A mower finds vine trunks with a light 12 mm rod that sweeps level about an upright 12 mm shaft. The hub joins the two. It turns in a fork with 18.3 mm between its bush flanges. Looking down on the right-hand side, with the shaft as datum and the rod at rest pointing outward, the hub must turn 75° forward, where it meets the fork's inner wall 28 mm inward of the shaft, and 86° aft. Folded aft, the rod must pass a column whose outer face lies 22 mm outward of the shaft and begins 120 mm behind it. A 6 mm peg, 21 mm from the shaft on the side away from the rod, takes the centring spring, which gives up to 3.8 N m. Rods break and must be quick to change. Both sides of the machine need one: 40 a year.

If the rod's line ran through the shaft, then folded aft it would lie only 8 mm outward where the column begins, and would hit it. So the hub is a crank that holds the rod 22 mm ahead of the shaft. Folded, the rod's near side then passes the column's face by about 2 mm.

The outline is laser-cut from 6061 plate and faced on both sides to 18 mm, which leaves 0.3 mm of play in the fork. Every hole is centred on the mid-plane, so the same piece turned over serves the left side.

The rod enters a 12.1 mm hole, 34 mm deep, and two M5 set screws hold it, so a new one goes in with one key. The shaft's bore is reamed and cross-drilled for a 4 mm pin. The peg's hole is reamed for a press fit; at full spring the peg sees 3.8 / 0.021 = 181 N. The crank's rounded knee is placed to meet the fork's wall at 75°.

CAD program (build123d, mm):

```python
"""Feeler hub. A crank, about its middle plane; turned over, it serves on the left."""

import math
from collections import namedtuple
from build123d import *

GRIP = 0.03
FEELER_D = 12
FEELER_RANGE = (-75, 86)  # degrees from rest, forward and aft
CASE_THROAT = -28
HUB_T, HUB_BOSS, HUB_TAIL, HUB_NOSE, HUB_KNEE_R = 18, 24, 26.5, 50, 4  # faced on both sides: it has 0.3 of play between the bushes
ROD_OFFSET, ROD_HOLDER, ROD_SEAT, ROD_SCREWS_X = 22, (-32, -8), 16, (30, 44)  # the rod stands ahead of the pivot, so that it folds past the column
FEELER_PIN_D = 6
PEG_R = 21
PITCH = {3: 0.5, 4: 0.7, 5: 0.8, 6: 1, 8: 1.25, 10: 1.5, 12: 1.75, 16: 2}
LEAD_IN = 0.4
REAM_ROOM = 1
DOWN = (0, 0, -1)
WEST = (-1, 0, 0)
FORE = (0, -1, 0)
ON_FLOOR = (Align.CENTER, Align.CENTER, Align.MIN)
Holes = namedtuple("Holes", "spots along d depth kind blind pitch", defaults=("drill", False, None))


def polar(r, angle):
    return r * math.cos(math.radians(angle)), r * math.sin(math.radians(angle))


def outline(*corners):
    """A face through (x, y) corners; a third number rounds that corner."""
    spots, ends = [Vector(c[0], c[1]) for c in corners], []
    for k, corner in enumerate(corners):
        here, r = spots[k], corner[2] if len(corner) > 2 else 0
        back, on = (spots[k - 1] - here).normalized(), (spots[(k + 1) % len(spots)] - here).normalized()
        half = math.radians(back.get_angle(on)) / 2
        ends.append((here + back * (r / math.tan(half)), here + (back + on).normalized() * (r / math.sin(half) - r), here + on * (r / math.tan(half))) if r else (here, None, here))
    edges = [Edge.make_three_point_arc(*e) for e in ends if e[1] is not None]
    edges += [Edge.make_line(a[2], b[0]) for a, b in zip(ends, ends[1:] + ends[:1]) if (a[2] - b[0]).length > 1e-6]
    face = Face(Wire.combine(edges)[0])
    return face if face.normal_at().Z > 0 else -face


def drill(*sets):
    """Cuts sets of holes in the piece being built. Blind threads and reamed holes keep some pilot hole under them."""
    for h in sets:
        with Locations(*[Plane(spot, z_dir=h.along) for spot in h.spots]):
            Cylinder(h.d / 2, h.depth, align=ON_FLOOR, mode=Mode.SUBTRACT)
            if h.blind and h.kind == "tap":
                Cylinder((h.d - PITCH[h.d]) / 2, h.depth + 3 * PITCH[h.d], align=ON_FLOOR, mode=Mode.SUBTRACT)
            if h.blind and h.kind == "ream":
                Cylinder(round(h.d - 0.2, 1) / 2, h.depth + REAM_ROOM, align=ON_FLOOR, mode=Mode.SUBTRACT)
            if h.kind == "ream":
                Cone(h.d / 2 + LEAD_IN, h.d / 2, LEAD_IN, align=ON_FLOOR, mode=Mode.SUBTRACT)


FEELER_HUB_HOLES = [
    Holes([(0, 0, HUB_T / 2)], DOWN, FEELER_D, HUB_T, "ream"),
    Holes([(-PEG_R, 0, HUB_T / 2)], DOWN, FEELER_PIN_D - GRIP, HUB_T, "ream"),
    Holes([(0, HUB_BOSS / 2, 0)], FORE, 4, HUB_BOSS),
    Holes([(HUB_NOSE, -ROD_OFFSET, 0)], WEST, FEELER_D + 0.1, HUB_NOSE - ROD_SEAT, "drill", True),
    Holes([(x, ROD_HOLDER[1], 0) for x in ROD_SCREWS_X], FORE, 5, 10, "tap"),
]


def feeler_hub_plan():
    """Its knee meets the fork's inner wall, at x = CASE_THROAT, at the forward end of the range."""
    (front, back), boss, (c, s) = ROD_HOLDER, HUB_BOSS / 2, polar(1, FEELER_RANGE[0])
    knee = (CASE_THROAT + HUB_KNEE_R + (front + HUB_KNEE_R) * s) / c - HUB_KNEE_R
    return outline((-HUB_TAIL, -8, 5), (-8, -boss, 12), (knee, -boss, 4), (knee, front, HUB_KNEE_R), (HUB_NOSE, front, 2), (HUB_NOSE, back, 2), (20, back, 6), (boss, boss, 10), (-8, boss, 12), (-HUB_TAIL, 8, 5))


with BuildPart() as part:
    extrude(feeler_hub_plan(), HUB_T / 2, both=True)
    drill(*FEELER_HUB_HOLES)

result = part.part
```
